One bar swings the contact arms of all three poles of a 600 V breaker with an 8 kV impulse rating, and must insulate them from each other and from the drive. Datum in mm: the bar's axis, y toward the contacts, z up, as the contacts first touch.
- Bearings: 10.2 bore, in walls from x ±14.6 to ±24.
- Swing: −5.2° closed, 26.5° open. Open, it lands on flat posts 14 above the axis, at the outer poles.
- Arms at x −30, 0 and 30: 2.5 thick, underside at z 0 but dipping to −2.6 round the pin, tail back to y −13.5. Each turns on a 3 mm pin of its own, 10 long and pressed into the arm, at y 0, z 1.5, and may fly up 32° by itself.
- Springs under the tails: 6.8 across, 15.5 long, centred at y −9, top at z 4.
- Drive: 3 mm pin, 28 long, at y 13, z −6, through two steel links, each 1.5 thick, 8.9 wide overall.
- Contact force: 6.7 N per arm at y 35, so about 50 N on the drive pin.
- 100,000 a year.

Three phases and the drive meet in this part, so it is solid phenolic, pressed hot and parted along its axis.

A 10 mm shaft joins three carriers. Each has a slot 3 mm wide, open at the top, so an arm can fly up while the bar stays closed. The slot's floor at z 0 supports the arm when the contacts are open. Behind the axis, a cup 7.5 mm across holds the spring.

The centre carrier is 16 mm wide against 11 mm for the others, because it also takes the links. They work in a pocket 9.8 mm wide, which leaves about 3 mm of wall each side to carry the drive pin. The pin's top lies 4.5 mm below the arm's underside, so no metal joins drive and pole. That alone does not insulate the drive, though: steel links rise past the centre arm with only 1.7 mm of open air on each side, where 8 kV needs 8 mm. So the links' designer is asked for glass-epoxy laminate of the same 1.5 mm, which carries their 25 N each with ease and leaves the drive pin touching no other metal. That still leaves other steel too near the centre arm. With the contacts closed, the trip catch stands 3.2 mm behind the arm's tail. Thrown up by a fault, the arm comes within 2 mm of the knee pin at the links' upper end, and within 0.3 mm of the upper links that hang there. So the mechanism's designer is asked to set it 10 mm higher, trip bar included, and the laminate links are to be 9.6 mm longer, which keeps the bar's swing. The designers of the trip unit and the case are asked to follow it up by the same 10 mm. These gaps then grow to about 11, 10 and 8.5 mm. The bar's axis, bearings and posts stay where they are, and its pocket takes the longer links as it is. The bar insulates the drive only together with all these changes, so its mould is not ordered until their designers have agreed to them.

The tops are cut off at 26.5°, so that the bar meets the posts flat. Pin holes of 3.1 mm are drilled after moulding, in line through the carriers. The arms' hole runs on through the shaft, where 20 mm of empty bore parts each arm's pin from the next.

CAD program (CadQuery, mm):

```python
"""Crossbar. The drive pin passes under the centre arm and is to hang on laminate links, so that no metal joins the mechanism to a pole."""

from math import cos, radians, sin
import cadquery as cq

DRAFT = 0.6
WALL = 2
WIDTH = 90
PITCH = 30
POLES = (-PITCH, 0, PITCH)
THICK_X = 24
SHAFT = (-1, 22.5)
SHAFT_D = 10
OPEN = 26.5
ARM_PIN = (0, 1.5)
DRIVE_PIN = (13, -6)
TAIL_SEAT = (-9, 4)
TAIL_END = -13.5
CUP_Z = -11.5
CUP_RIM = -5
NOSE_END = 23.5
POST_Z = 36.5
LEVER_T = 2.5
SHEET_T = 1.5
SIDE_PLAY = 0.1
KNEE_D = 3
RUN = 0.1
CONTACT_SPRING = (0.9, 6.8, 6.5, 19.9)


def turned(point, angle):
    c, s = cos(radians(angle)), sin(radians(angle))
    return point[0] * c - point[1] * s, point[0] * s + point[1] * c


UPPER_X = LEVER_T / 2 + SIDE_PLAY + SHEET_T / 2
LOWER_X = UPPER_X + SIDE_PLAY + SHEET_T


def block(width, ys, zs, x=0, r=0):
    """A drafted block, centred on x, narrowing from level zs[0] to zs[1]."""
    plan = cq.Sketch().rect(width, abs(ys[1] - ys[0]))
    if r:
        plan = plan.vertices().fillet(r)
    return (
        cq.Workplane("XY", origin=(x, sum(ys) / 2, zs[0]))
        .placeSketch(plan)
        .extrude(zs[1] - zs[0], taper=DRAFT)
    )


back, slot, links = TAIL_END - 1, LEVER_T + 0.5, 2 * LOWER_X + SHEET_T + 0.8

part = cq.Workplane("XY")
for width, xs, y, z in (
    (2 * (PITCH - THICK_X) - 1, POLES[::2], 9.5, -7),
    (16, [0], DRIVE_PIN[0] + 5, DRIVE_PIN[1] - 5),
):
    for end, level in ((NOSE_END, 7.5), (NOSE_END, -3.2), (y, z), (-3.5, CUP_Z - 1.8)):
        for x in xs:
            part = part.union(block(width, (back, end), (0, level), x, r=1))

part = part.cut(block(WIDTH, (back - 1, -SHAFT_D / 2), (8, CUP_RIM)))
part = part.cut(
    cq.Workplane("YZ")
    .polyline([turned((y, POST_Z - SHAFT[1] + z), -OPEN) for y, z in ((0, 0), (25, 0), (25, 9), (0, 9))])
    .close()
    .extrude(WIDTH / 2, both=True)
)
part = part.union(cq.Workplane("YZ").circle(SHAFT_D / 2).extrude(PITCH, both=True))

for x in POLES:
    part = part.cut(block(slot, (back - 1, NOSE_END + 1), (8, 0), x))
    part = part.cut(block(slot, (back - 1, 7.5), (8, -3.2), x))
part = part.cut(block(links, (9.2, NOSE_END + 1), (8, 0)))
part = part.cut(block(links + 0.1, (9.2, NOSE_END - WALL), (CUP_Z, 0)))

for x in POLES:
    part = part.cut(
        cq.Workplane("XY", origin=(x, TAIL_SEAT[0], CUP_RIM))
        .circle((CONTACT_SPRING[1] + 0.7) / 2)
        .extrude(CUP_Z - CUP_RIM, taper=DRAFT)
    )

part = part.cut(
    cq.Workplane("YZ")
    .pushPoints([ARM_PIN, DRIVE_PIN])
    .circle((KNEE_D + RUN) / 2)
    .extrude(WIDTH / 2, both=True)
)

result = part
```
